Power transistors must be held against a module's aluminium wall so that it cools them. Design the part that presses them on. It is fitted from above, by a push.

Heights are from the wall's lower edge, depths from the floor of a recess in the wall's outer face.

- Recess: 10.4 mm wide, 1.1 mm deep, full height. Nothing may stand out of it, because the module slides in a bay.
- Above 26.4 mm the wall is cut away over the recess's width.
- A cover lies at 30.5 mm.
- The transistor's plastic body faces inward at a depth of 7.7 mm, from 5 to 14.2 mm high. Above that only its thin tab continues, 3.2 mm further back.
- Two of the ten clips press side by side on a bridge rectifier instead. Its body, 30 mm wide, faces inward at the same depth, from 3 to 23 mm high.
- Force wanted on the body: 20 to 50 N, lasting, with the wall at up to 135 °C.
- Neighbouring transistors are at least 12.6 mm apart.
- Ten per module, 1,000,000 a year.

A lasting force at 135 °C rules out plastic, and a million a year suits a stamping. The clip is hard 301 stainless strip, 0.8 mm thick and 10 mm wide, bent into a hook that straddles the wall.

The back lies in the recess, 0.3 mm below the outer face. The hook passes over the cut-away wall and stays 0.1 mm under the cover. The inner leg leans 5° toward the transistor and touches its body about 12.3 mm up, on the thick part. Below that the tip flares outward, so the clip rides over the body when pushed down.

A 3 mm slot splits the back and the hook into two strips of 3.5 mm, which join only in the pressing leg. The strip is formed tighter than it sits; I estimate 24 N, to be tested. With a lever of 17.7 mm up to the hook's crown, that is 24 × 17.7 / (7 × 0.8² / 6) = 570 MPa, well within hard 301. Bend radii are 3.2 mm, four times the thickness.

The model, in CadQuery:

```python
"""Device clip. The origin lies on the floor of a recess, at the fingers' tips, 0.4 mm above the wall's lower edge."""

import math
import cadquery as cq

HEIGHT = 41.5
TOP, COVER_T = 40.5, 1
ROOF = TOP - COVER_T
WALL_T = 4
RECESS_D = 1.1
PAD_T = 0.3
DEVICE_T = 4.5
CLIP_T, CLIP_W, CLIP_SLOT, CLIP_R, CLIP_FOOT, CLIP_FORK, CLIP_LEAN, CLIP_LEG = 0.8, 10, 3, 3.2, 9.4, 30, 5, 13.5
CLIP_GRIP = WALL_T - RECESS_D + PAD_T + DEVICE_T
CLIP_BACK = CLIP_GRIP + CLIP_LEG * math.sin(math.radians(CLIP_LEAN)) - 2 * CLIP_R - 0.1
CLIP = [ROOF - 0.1 - CLIP_T - CLIP_R - CLIP_FOOT, (-90, CLIP_R, CLIP_BACK), (-90 - CLIP_LEAN, CLIP_R, CLIP_LEG), (50, CLIP_R, 3.2)]


def strip(plane, path, t):
    """The section of a bent strip that starts along +x with its underside at the origin."""
    # Centreline points with their headings: the ends of each leg and the middle of each bend
    x, y, heading = path[0], t / 2, 0
    stations = [(0, y, heading), (x, y, heading)]
    for angle, radius, length in path[1:]:
        r = math.copysign(radius + t / 2, angle)
        for turn in (angle / 2, angle):
            h = heading + math.radians(turn)
            stations.append((x + r * (math.sin(h) - math.sin(heading)), y - r * (math.cos(h) - math.cos(heading)), h))
        x, y, heading = stations[-1]
        x, y = x + length * math.cos(heading), y + length * math.sin(heading)
        stations.append((x, y, heading))

    # Out along one side, back along the other
    left, right = [
        [(x - s * math.sin(h), y + s * math.cos(h)) for x, y, h in stations] for s in (t / 2, -t / 2)
    ]
    right.reverse()
    section = cq.Workplane(plane).moveTo(*left[0])
    for side in (left, right):
        if side is right:
            section = section.lineTo(*side[0])
        section = section.lineTo(*side[1])
        for i in range(2, len(side), 3):
            section = section.threePointArc(side[i], side[i + 1]).lineTo(*side[i + 2])
    return section.close()


clip = strip(cq.Plane(origin=(0, 0, 0), xDir=(0, 0, 1), normal=(1, 0, 0)), CLIP, CLIP_T).extrude(CLIP_W / 2, both=True)

finger_slot = (
    cq.Workplane("YZ")
    .moveTo(-1, 0)
    .rect(CLIP_R + 1, HEIGHT, centered=False)
    .extrude(CLIP_SLOT / 2, both=True)
)
fork_slot = (
    cq.Workplane("YZ")
    .moveTo(0, CLIP_FORK - CLIP_FOOT)
    .rect(2 * CLIP_GRIP, HEIGHT - (CLIP_FORK - CLIP_FOOT), centered=False)
    .extrude(CLIP_SLOT / 2, both=True)
)
clip = clip.cut(finger_slot).cut(fork_slot)
clip = clip.edges("|Y").edges("<Z").fillet(1)

result = clip
```
